An endless band runs round the side of a pool robot and carries it over steps and drain edges when its rollers lose the floor. From the robot's centre at floor level, it passes round two pulleys with smooth lands of 27.5 mm radius at x ±160, z 50, and over two rollers of 7.75 mm radius at x ±28, z 94. The discs of two guide rollers meet its lower run at x ±53.5. Pulley flanges leave a channel from 163.5 to 192.5 mm from the mid-plane. The band only follows the pulleys, which toothed belts drive. There is no tensioner for it. On flat floor it must stay at least 12 mm clear. 40,000 are needed a year.

Without a tensioner, the band's own stretch must keep it taut. I mould it in TPU as a closed loop, for pulleys that stand 1.2 mm closer in at each end. Fitted, it is about 0.6% longer; with some 30 MPa of stiffness over 28 × 3 mm that gives 15 N. That is enough to keep it on its lands without loading the axles much. Moulding it closed also avoids a joint.

It is 28 mm wide, which leaves 0.5 mm to each flange. There are 37 lugs, 18 mm long at a pitch of 22.5 mm, so a thin strip of 4.5 mm between them takes the bending round the pulleys. Each lug has a rounded top, 4.9 mm high, to catch the edge of a step. Its underside runs at 50 − 27.5 − 3 − 4.9 = 14.6 mm above the floor.

The model, in CadQuery:

```python
"""Track, as moulded and seen from outside the robot: X along it from its centre, Y up from the floor (the brief's z), Z outward from the mid-plane."""

import math
import cadquery as cq

AXLE_X = 160
AXLE_Z = 50
LAND_R = 27.5
TRACK_IN, TRACK_W, TRACK_T, TRACK_STRETCH = 164, 28, 3, 1.2  # it is moulded this much short at each end, which keeps it taut with 15 N
LUGS, LUG_W, LUG_STEP, LUG_H, LUG_FIRST = 37, 18, 1.5, 5, 1.5
POST_X = 28
POST_Z = 94
UPPER_R = 7.75


def loop_round(wheels):
    """A taut loop round wheels (u, v, radius), anticlockwise: its length, and place(s, h), the point s along it and h outside it.
    A wheel with a negative radius presses on its back."""
    ways = [math.atan2(b[1] - a[1], b[0] - a[0]) - math.pi / 2 - math.asin((b[2] - a[2]) / math.dist(a[:2], b[:2])) for a, b in zip(wheels, wheels[1:] + wheels[:1])]
    legs = []
    for a, b, way, onward in zip(wheels, wheels[1:] + wheels[:1], ways, ways[1:] + ways[:1]):
        legs.append((math.sqrt(math.dist(a[:2], b[:2]) ** 2 - (b[2] - a[2]) ** 2), a, way, False))
        legs.append((abs(b[2]) * ((onward - way) * math.copysign(1, b[2]) % math.tau), b, way, True))
    length = sum(leg[0] for leg in legs)

    def place(s, h):
        s %= length
        for run, (u, v, r), way, curved in legs:
            if s <= run + 1e-9:
                way, s = (way + s / r, 0) if curved else (way, s)
                return u + (r + h) * math.cos(way) - s * math.sin(way), v + (r + h) * math.sin(way) + s * math.cos(way)
            s -= run

    return length, place, [leg[0] for leg in legs]


def loop_outline(wheels, h):
    """The outline of such a loop, h outside it."""
    _, place, runs = loop_round(wheels)
    inside = cq.Workplane("XY", origin=(0, 0, TRACK_IN)).moveTo(*place(0, h))
    for k, run in enumerate(runs):
        start = sum(runs[:k])
        if k % 2:
            inside = inside.threePointArc(place(start + run / 2, h), place(start + run, h))
        else:
            inside = inside.lineTo(*place(start + run, h))
    return inside.close()


TRACK_WHEELS = [(TRACK_STRETCH - AXLE_X, AXLE_Z, LAND_R), (AXLE_X - TRACK_STRETCH, AXLE_Z, LAND_R), (POST_X, POST_Z, UPPER_R), (-POST_X, POST_Z, UPPER_R)]

length, place, _ = loop_round([(u, v, r + TRACK_T) for u, v, r in TRACK_WHEELS])
track = cq.Workplane("XY", origin=(0, 0, TRACK_IN))
for k in range(LUGS):
    s = AXLE_X - TRACK_STRETCH + LUG_FIRST + k * length / LUGS
    a, b, middle = (cq.Vector(*place(s + u, 0)) for u in (-LUG_W / 2, LUG_W / 2, 0))
    out = cq.Vector((b - a).y, (a - b).x).normalized()
    foot = a + out * LUG_STEP
    track = track.lineTo(a.x, a.y) if k else track.moveTo(a.x, a.y)
    track = (
        track.lineTo(foot.x, foot.y)
        .threePointArc(middle + out * (LUG_H - 0.1), b + out * LUG_STEP)
        .lineTo(b.x, b.y)
    )
track = track.close().extrude(TRACK_W).cut(loop_outline(TRACK_WHEELS, 0).extrude(TRACK_W))

result = track
```
